At the tail of a patrol robot, sockets and switches sit on a panel set back behind the body wall. This part lines the way in from the wall to the panel. It hides the cut edge and keeps rain out of the body.

Datum: outer face of the wall, centre of the window; z outward.

- The wall is 2.7 mm ABS, with a routed opening of 241 x 75 mm and 6 mm corners.
- The panel's front face is at z = -20.7. A foam strip 3 mm wide frames its usable area of 224 x 64 mm, and must be squeezed to a height of 2 mm.
- Hands with plugs must reach all of that area.
- Outdoors, rain and dust; knocks from plugs, no steady load but the outward push of the squeezed foam.
- 100 needed each year.

The piece is a frame with a flared mouth and a deep throat. For 100 a year I print it in PA12 and dye it black; a mould would cost more than all the pieces.

A rim of 246 x 80 mm, 1 mm thick, laps over the routed edge by 2.5 mm. Behind it the body is 240.4 x 74.4 mm, 0.3 mm smaller than the opening on each side. The mouth narrows over 5 mm of depth from 241 x 75 to 224 x 64 mm, which guides a plug inward. From there a straight throat with 3 mm walls runs back to z = -18.7. Its end is as wide as the foam strip and squeezes it to 2 mm.

The flare leaves only about 0.8 mm of wall just under the rim, at top and bottom. I accept that, since the rim lies against the body wall and is bonded there.

That bond also holds the frame against the foam. At about 0.05 N/mm² on 1740 mm² of strip, the foam pushes outward with some 90 N. The rim laps the wall on about 1580 mm², so the glue carries 0.06 N/mm². That is little for a two-part structural adhesive, but too much for tape, and the rim must be clamped down until the glue has cured.

CAD program (FreeCAD, mm):

```python
"""Bezel."""

import FreeCAD as App
import Part
from FreeCAD import Vector

TUB_WALL = 2.7
TAIL_SPACER = 20
WINDOW = (224, 64)
BEZEL = (246, 80)
PANEL_SHEET = 2
BRACKET_OUT = -TUB_WALL - TAIL_SPACER
PANEL_OUT, PANEL_FOAM = BRACKET_OUT + PANEL_SHEET, (3, 2)  # seal between panel and bezel, free and fitted


def rounded_rectangle(wide, long, corner, z):
    x, y = wide / 2, long / 2
    cx, cy = x - corner, y - corner
    up = Vector(0, 0, 1)
    return Part.Wire([
        Part.makeLine(Vector(x, -cy, z), Vector(x, cy, z)),
        Part.makeCircle(corner, Vector(cx, cy, z), up, 0, 90),
        Part.makeLine(Vector(cx, y, z), Vector(-cx, y, z)),
        Part.makeCircle(corner, Vector(-cx, cy, z), up, 90, 180),
        Part.makeLine(Vector(-x, cy, z), Vector(-x, -cy, z)),
        Part.makeCircle(corner, Vector(-cx, -cy, z), up, 180, 270),
        Part.makeLine(Vector(-cx, -y, z), Vector(cx, -y, z)),
        Part.makeCircle(corner, Vector(cx, -cy, z), up, 270, 360),
    ])


def slab(wide, long, z0, z1, corner):
    plan = Part.Face(rounded_rectangle(wide, long, corner, z0))
    return plan.extrude(Vector(0, 0, z1 - z0))


def make_bezel():
    bezel = slab(*BEZEL, 0, 1, 8)
    bezel = bezel.fuse(slab(BEZEL[0] - 5.6, BEZEL[1] - 5.6, -5, 0, 6))
    bezel = bezel.fuse(slab(WINDOW[0] + 6, WINDOW[1] + 6, PANEL_OUT + PANEL_FOAM[1], -5, 6))
    bezel = bezel.removeSplitter()
    funnel = Part.makeLoft([
        rounded_rectangle(BEZEL[0] - 5, BEZEL[1] - 5, 7, 1),
        rounded_rectangle(*WINDOW, 3, -4),
    ], True)
    bezel = bezel.cut(funnel)
    return bezel.cut(slab(*WINDOW, PANEL_OUT, -4, 3))


result = make_bezel()
Part.show(result)
```
